A classroom robot needs a top platform for add-ons that also holds its distance sensor. Datum: the tops of three pillars, above the middle of the wheel axle; x along the axle, y to the rear.

- Pillars with M3 threads at (±26.5, -20) and (0, 10).
- Sensor board, upright and facing forward: two M3 screws at x = ±15, 25.5 up, its back at y = -29.5.
- The sensor's four-wire lead runs down to a socket at (-19, 18.5), 38 below.
- At least six M3 threads for add-ons, and holes for toy-brick pins, 4.8 mm at 8 mm pitch.
- An add-on weighs 150 g. Fitting it presses with 30 N anywhere on the platform.
- Pupils lift the robot, 3.5 N, by the sensor, about 41 up.
- Stay within x = ±55 and y = -32 to 28, so that the battery can be reached.
- 30,000 a year.

One stamping can do both jobs: a flat deck, with a mast bent up at its front edge for the sensor. I choose 1.5 mm aluminium 5052-H32, which takes the bend at an inner radius of 1.5 mm.

The rear corner is the worst place to press, 40 mm outside the line between two pillars. There 30 N gives 1,200 N mm over about 49 mm of metal, or 65 MPa, well below yield near 190.

The mast is 20.4 mm wide with a 10 mm window, which leaves 10.4 mm of metal. Lifting by the sensor bends it with 3.5 x 36 = 126 N mm, or 32 MPa. Reliefs beside the bend keep it from tearing the edge.

Sheet this thin holds few threads, so 4.2 mm holes take clinched M3 standoffs, threaded inside: eight on the deck and four on the mast. They need about 6 mm from the hole's middle to an edge, or the edge bulges and the grip suffers. So the two front windows stop at y = -9, 6 mm from the deck's front holes; as deep as the rear windows, they would come within 4.2 mm. The mast's head leaves 6 mm between its outer holes and its slanted edges; a head 1.5 mm smaller all round would leave only 4.5 mm. Each side wing has three brick holes. Windows lighten the plate, and one lets the sensor's lead through. It is tumbled, as children handle its edges.

CAD program (FreeCAD, mm):

```python
"""Deck."""

import math

import FreeCAD as App
import Part
from FreeCAD import Vector

SIDES = (1, -1)  # the car's left, then its right
BRICK_HOLE, BRICK_PITCH = 4.8, 8  # toy-brick pin standard
M3_CLEAR = 3.2
PILLARS = [(26.5, -20), (-26.5, -20), (0, 10)]
DECK_T, DECK_BEND_R, DECK_FRONT = 1.5, 1.5, -25
MAST_Y, MAST_HALF, MAST_RELIEF = -27, 10.2, 1.5  # the mast's front face
MAST_ROOT = MAST_Y + DECK_T + DECK_BEND_R
DECK_OUTLINE = [  # left half from the mast to the tail: x, y, corner radius
    (MAST_HALF, MAST_ROOT + 1.3, 0.7), (MAST_HALF + MAST_RELIEF, MAST_ROOT + 1.3, 0.7), (MAST_HALF + MAST_RELIEF, DECK_FRONT, 0.8),
    (23.3, DECK_FRONT, 1.5), (28.3, -30, 2), (36, -30, 2), (41, -25, 2), (41, -15, 1.5), (50, -6.5, 2), (50, 14, 2),
    (42, 22, 2), (26, 22, 2), (22.5, 19, 1.5),
]
DECK_WINDOW = [(4.8, 10.8, 0.8), (22, 10.8, 2), (27.6, 5, 0.8), (10, 5, 2)]  # at the rear
FRONT_WINDOW = [(6.4, -9, 0.8), (23.7, -9, 2), (27.6, -5, 0.8), (10, -5, 2)]  # it stops 6 mm from the middle of a front stud's hole
DECK_HOLE, DECK_SLOT_X, DECK_SLOT_L = 3.2, 7.6, 8
DECK_HOLES = [(s * x, y) for x, y in ((7.5, 15.5), (15, 15.5), (25, 15.5), (20, 0)) for s in SIDES]
BRICK_HOLES = [(s * 44, 4 + k * BRICK_PITCH) for k in (-1, 0, 1) for s in SIDES]
STUD_D = 4.2
STUD_PITCH = 15
DECK_STUDS = [(s * 35, k * STUD_PITCH) for k in (-1, 0, 1) for s in SIDES] + [(s * STUD_PITCH / 2, -STUD_PITCH) for s in SIDES]
MAST_STUDS = [s * x for x in (STUD_PITCH, STUD_PITCH / 2) for s in SIDES]
MAST_STUD_Z = 25.5  # over the deck's underside
MAST_HEAD = [(MAST_HALF, 19, 1), (17.8, 19, 3), (22.3, MAST_STUD_Z, 3), (17.8, 32, 3)]  # x, z, radius; its edges keep 6 mm from the middle of an outer stud's hole
MAST_WINDOW_W, MAST_WINDOW_Z, MAST_WINDOW_R = 10, (4.5, 20.5), 1


def mirrored(half):
    """A whole outline from its left half."""
    return half + [(-x, y, r) for x, y, r in reversed(half)]


def rounded(corners):
    """A face through corners (x, y, radius)."""
    points = [Vector(x, y, 0) for x, y, _ in corners]
    bends = []  # start, middle and end of each corner's arc
    for i, (_, _, r) in enumerate(corners):
        corner = points[i]
        back = (points[i - 1] - corner).normalize()
        ahead = (points[(i + 1) % len(points)] - corner).normalize()
        half_angle = back.getAngle(ahead) / 2
        setback = r / math.tan(half_angle)
        inward = (back + ahead).normalize()
        middle = corner + inward * (r / math.sin(half_angle) - r)
        bends.append((corner + back * setback, middle, corner + ahead * setback))
    edges = []
    for i, (start, middle, end) in enumerate(bends):
        edges.append(Part.LineSegment(bends[i - 1][2], start).toShape())
        if corners[i][2]:
            edges.append(Part.Arc(start, middle, end).toShape())
    return Part.Face(Part.Wire(edges))


def slot(x, length, width):
    """A face with round ends, along X, its middle at x."""
    r = width / 2
    h = length / 2 - r
    return Part.Face(Part.Wire([
        Part.LineSegment(Vector(x - h, -r, 0), Vector(x + h, -r, 0)).toShape(),
        Part.Arc(Vector(x + h, -r, 0), Vector(x + h + r, 0, 0), Vector(x + h, r, 0)).toShape(),
        Part.LineSegment(Vector(x + h, r, 0), Vector(x - h, r, 0)).toShape(),
        Part.Arc(Vector(x - h, r, 0), Vector(x - h - r, 0, 0), Vector(x - h, -r, 0)).toShape(),
    ]))


DECK_WINDOWS = [[(s * x, y, r) for x, y, r in window] for s in SIDES for window in (DECK_WINDOW, FRONT_WINDOW)]
MAST_WINDOW = mirrored([(MAST_WINDOW_W / 2, z, MAST_WINDOW_R) for z in MAST_WINDOW_Z])

bend_top = DECK_T + DECK_BEND_R
up = Vector(0, 0, DECK_T)

deck = rounded(mirrored([(MAST_HALF, MAST_ROOT, 0), *DECK_OUTLINE])).extrude(up)
cutters = [rounded(window).extrude(up) for window in DECK_WINDOWS]
cutters += [slot(s * DECK_SLOT_X, DECK_SLOT_L, DECK_HOLE).extrude(up) for s in SIDES]
for points, d in ((DECK_HOLES, DECK_HOLE), (PILLARS, M3_CLEAR), (BRICK_HOLES, BRICK_HOLE), (DECK_STUDS, STUD_D)):
    cutters += [Part.makeCylinder(d / 2, DECK_T, Vector(x, y, 0)) for x, y in points]
deck = deck.cut(cutters)

# the bend
bend = Part.Face(Part.makePolygon([
    Vector(-MAST_HALF, MAST_ROOT, 0),
    Vector(MAST_HALF, MAST_ROOT, 0),
    Vector(MAST_HALF, MAST_ROOT, DECK_T),
    Vector(-MAST_HALF, MAST_ROOT, DECK_T),
    Vector(-MAST_HALF, MAST_ROOT, 0),
])).revolve(Vector(0, MAST_ROOT, bend_top), Vector(-1, 0, 0), 90)

# the mast, drawn flat and then stood up
mast = rounded(mirrored([(MAST_HALF, bend_top, 0), *MAST_HEAD])).extrude(up)
cutters = [rounded(MAST_WINDOW).extrude(up)]
cutters += [Part.makeCylinder(STUD_D / 2, DECK_T, Vector(x, MAST_STUD_Z, 0)) for x in MAST_STUDS]
mast = mast.cut(cutters)
mast.Placement = App.Placement(Vector(0, MAST_Y + DECK_T, 0), App.Rotation(Vector(1, 0, 0), 90))

result = deck.fuse([bend, mast]).removeSplitter()
Part.show(result)
```
